A sprung axle under a cleaning robot swings about two pivots, one at each side. This part holds one pivot below the chassis. Datum: the pivot's centre.

- Chassis plate: underside 140 mm above, 10 mm thick, free from 45 to 125 mm behind the pivot.
- Pivot: a 10 mm shoulder screw from the axle's arm, in a plain bush of 12 mm outside diameter. The two sides must be in line.
- Tyre: radius 100, centre 170 behind and 16 below; it rises 6 and drops 8. It runs partly in the same plane as this part.
- A bumper guard is fixed here with two M8 screws, 41 above the pivot, 4 ahead of it and 24 behind it.
- Loads at the pivot: 1,000 N fore and aft with 840 N upward, or 300 N sideways.
- Wet surroundings. 600 a year.

The pivot lies ahead of the space where the chassis is free, and the tyre fills the corner between them. So the part is a flat hook: 80 mm wide at the plate, running down and forward past the tyre with 12 mm of clearance at rest.

I cut it from 8 mm S235. Two tenons find holes in the chassis plate and end 1 mm below its top, for a plug weld. These welds alone are too weak for the sideways load: 300 N x 140 mm on two tenons of 10 x 8 mm gives up to 197 MPa, and S235 yields at 235. So a 4 mm fillet weld runs along both faces under the plate, over the full 80 mm. The tenons' holes are round, 13 mm wide, and each takes about 10 mm from the weld's root, so I count on 60 mm. On the weld's throat of 2.8 mm, the sideways load then gives 300 N x 140 mm / 8 mm / (60 x 2.8 mm2) = 31 MPa, and the 1,000 and 840 N together give about 54 MPa. The weakest section is then a slanted neck of about 40 x 8 mm. There the sideways load governs: 300 N x 84 mm gives 59 MPa. In its own plane, the 1,000 and 840 N together give about 54 MPa.

The 12 mm seat for the bush is reamed after welding, through both lugs in one pass, because welding would pull two finished holes out of line. The guard's screws have plain 9 mm holes above the pivot, so the same plate carries the guard. It is powder coated with the chassis.

The model, in FreeCAD:

```python
"""Axle lug. It hangs ahead of the tyre, and also carries the guard.

The origin isn't the pivot: it lies on the floor under the middle of the drive axle, with y rearward and z up, so the pivot's centre is at y -170, z 116.
The plate is drawn flat, with y and z as the sketch's x and y. The 4 mm fillet welds along both its faces, under the chassis plate, aren't drawn.
"""

import FreeCAD as App
import Part
from FreeCAD import Vector

CLEAR = {3: 3.4, 4: 4.5, 5: 5.5, 6: 6.6, 8: 9}  # ISO 273 medium
PLATE_Z = 256
PLATE_T = 10
TENON = 10
AXLE_PIVOT, AXLE_EYE, AXLE_LUG_Y = (-170, 116), 15, (-125, -45)  # so far ahead, that full braking leaves 1060 N on the tyres
STEEL_T = 8
BUSH_D = 12
GUARD_SCREWS = [(-174, 157), (-146, 157)]
TENONS = (-110, -60)  # y of each tenon

(y, z), r, (front, rear), top = AXLE_PIVOT, AXLE_EYE, AXLE_LUG_Y, GUARD_SCREWS[0][1] + 13
points = [(y - r, z - r), (y + r, z - r), (front + 17, z + 19), (rear, PLATE_Z), (front, PLATE_Z), (front, top + 14), (y - r, top)]
radii = [r - 2, r, 30, 0, 0, 10, 10]  # one for each corner

corners = [Vector(a, b, 0) for a, b in points]
lug = Part.Face(Part.makePolygon(corners + corners[:1])).extrude(Vector(0, 0, STEEL_T))
for corner, radius in zip(corners, radii):
    if radius > 0:
        middle = corner + Vector(0, 0, STEEL_T / 2)
        lug = lug.makeFillet(radius, [e for e in lug.Edges if e.CenterOfMass.distanceToPoint(middle) < 0.01])

# The tenons' corners centre it in the base plate's holes; they end 1 short, for a plug weld.
tenons = [
    Part.makeBox(TENON, 2 * (PLATE_T - 1), STEEL_T, Vector(a - TENON / 2, PLATE_Z - (PLATE_T - 1), 0))
    for a in TENONS
]
lug = lug.multiFuse(tenons).removeSplitter()

# (diameter, centres), at their finished size; none is tapped.
for d, centres in [(BUSH_D, [AXLE_PIVOT]), (CLEAR[8], GUARD_SCREWS)]:
    for a, b in centres:
        lug = lug.cut(Part.makeCylinder(d / 2, STEEL_T + 2, Vector(a, b, -1)))

result = lug
Part.show(result)
```
